- Carries one end of two lead batteries above the floor of a mobile robot; an equal piece, turned round, carries the other end.
- Each battery is 132 wide, 222 long and 69 mm high, weighs 5.2 kg and has 3 mm corner radii. They lie side by side, with centres 110 mm either side of the robot's middle.
- The floor is 3 mm sheet with 5.5 mm holes 70 mm either side of the middle, 106.5 mm from the batteries' mid-length.
- Frame bolts stand 13 mm above the floor beneath the batteries.
- On the floor, frame angles leave 296 mm between them. Their upright legs, 32 mm high, stand 354 mm apart, outside the batteries.
- A strap, 25 x 1.5 mm, goes round each battery and under both bearers.
- The batteries must stay put when the robot stops dead; allow 5 g.
- Dry rooms. Four a year.

The batteries have to stand clear of 13 mm bolts and still be held endwise, so I mill a 16 x 30 mm bar of 6061-T6, 280 mm long. That length leaves 8 mm to the frame angle at each end.

Two pockets, 5 mm deep, put the batteries 25 mm above the floor. Each leaves a 3 mm lip behind the battery's end, with 0.5 mm of play. At 5 g one battery pushes with 255 N; over about 96 mm of lip that bends its root to under 5 MPa. The full-height land between the pockets keeps the batteries apart. The pockets run out at the bar's ends, and the strap grips a battery sideways only by friction. What stops it moving outward is the frame angle's upright leg, which stands 1 mm outside the battery and reaches 7 mm up its side.

Grooves under the bar, 27 mm wide and 6 mm deep, let the strap be threaded after the bar is screwed down, and keep it in place. Two M5 threads, 16 mm deep, take screws from under the floor and stop short of the top.

The part in build123d (millimetres):

```python
"""Battery bearer. The ends of both batteries sit in its pockets, behind the lip at -y; their straps pass through the grooves under it. Origin: on the floor at the robot's middle, midway across the bar, 106.5 from the batteries' mid-length, which lies toward +y."""

from build123d import *

BATTERY = (132, 222, 69)
BATTERY_X = 110
BATTERY_R = 3
BAR_W, BAR_H, BAR_L, BAR_SCREW_X, BAR_TAP = 16, 30, 280, 70, (5, 16)  # battery bearers
BAR_POCKET, BAR_LIP, BATTERY_PLAY = 5, 3, 0.5
STRAP_GROOVE = (27, 6)
UP = (0, 0, 1)
ON_BASE = (Align.CENTER, Align.CENTER, Align.MIN)


def aim(at, way, x=None):
    return Location(Plane(origin=at, x_dir=x, z_dir=way))


def grid(xs, ys, zs=(0,)):
    return [(x, y, z) for x in xs for y in ys for z in zs]


def pair(half, middle=0):
    return (middle - half, middle + half)


def holes(d, depth, way, points):
    with Locations(*[aim(p, way) for p in points]):
        Cylinder(d / 2, depth, align=ON_BASE, mode=Mode.SUBTRACT)


def block(xs, ys, zs, mode=Mode.ADD):
    with Locations((min(xs), min(ys), min(zs))):
        Box(max(xs) - min(xs), max(ys) - min(ys), max(zs) - min(zs), align=Align.MIN, mode=mode)


with BuildPart() as bar:
    block(pair(BAR_L / 2), pair(BAR_W / 2), (0, BAR_H))
    with BuildSketch(Plane.XY.offset(BAR_H)):
        with Locations(*grid(pair(BATTERY_X), [BAR_LIP - BAR_W / 2])):
            RectangleRounded(BATTERY[0] + 2 * BATTERY_PLAY, 2 * BAR_W, BATTERY_R, align=(Align.CENTER, Align.MIN))
    extrude(amount=-BAR_POCKET, mode=Mode.SUBTRACT)
    for x in pair(BATTERY_X):
        block(pair(STRAP_GROOVE[0] / 2, x), pair(BAR_W), (0, STRAP_GROOVE[1]), Mode.SUBTRACT)
    holes(*BAR_TAP, UP, grid(pair(BAR_SCREW_X), [0]))

result = bar.part
```
